A small two-wheeled robot needs grip on tiles and tabletops. Please design the tyre for its plastic wheels.

The rim is 62 mm in diameter and 9 mm wide, and tapers by about 1.5 degrees to each side. Round its middle runs a ridge 0.8 mm high, 2.8 mm wide at its base and 1.2 mm at its crest. The tread must run at 68 to 69 mm diameter, which sets the robot's speed. There is room for a width of 12 mm.

Loaded, each wheel carries about 1.5 N and pushes with up to 0.6 N. A leaning hand can add 29 N. Pupils fit the tyres by hand, without glue. Quantity: 20,000 a year, for indoor use.

To push 0.6 N under 1.5 N, the tread needs a friction coefficient of 0.4. Natural rubber gives that on clean tile with a margin, and it stretches over the rim by hand.

The bore is moulded 1 mm smaller than the rim's diameter. That 1.6 % stretch grips without glue, and brings the tread from 68 mm as moulded to just under 69 mm. A groove in the bore matches the ridge and stops the tyre from walking sideways.

The tread is 9 mm wide, as wide as the rim, with 0.6 mm rounded edges. At the bore the tyre is only 8.6 mm wide, so its inner edges stay on the rim.

It is press moulded. The mould parts where the flat tread meets one rounded edge, which keeps the flash line off the middle of the running surface. The groove is 0.8 mm deep, shallow enough for the rubber to strip off the core.

CAD program (CadQuery, mm):

```python
"""Tyre."""

import math
import cadquery as cq

DRAFT = 1
RUN = 0.2
STRETCH = 0.5  # the bore is this much smaller than the rim, on the radius
WHEEL_D = 68
TYRE_W = 9
TYRE_EDGE_R = 0.6
RIM_D = 62
RIM_W = 9
RIDGE_W, RIDGE_H = 2, 0.8  # keeps the tyre on


def lean(depth, draft=DRAFT):
    """What the draft takes off a wall of this depth."""
    return depth * math.tan(math.radians(draft))


def tyre_seat(width=RIM_W):
    """The rim's outer face as (r, z), from the inner edge to the outer."""
    r, edge = RIM_D / 2, RIM_D / 2 - lean(width / 2)
    outer = [(r + RIDGE_H, RIDGE_W / 2 - RIDGE_H / 2), (r, RIDGE_W / 2 + RIDGE_H / 2), (edge, width / 2)]
    return [(x, -z) for x, z in outer[::-1]] + outer


points = [(r - STRETCH, z) for r, z in tyre_seat(RIM_W - 2 * RUN)[::-1]]
points += [(WHEEL_D / 2, -TYRE_W / 2), (WHEEL_D / 2, TYRE_W / 2)]

section = cq.Sketch().polygon(points + points[:1]).vertices(">X").fillet(TYRE_EDGE_R).reset()

tyre = cq.Workplane("XZ").placeSketch(section).revolve(360, (0, 0, 0), (0, 1, 0))

result = tyre
```
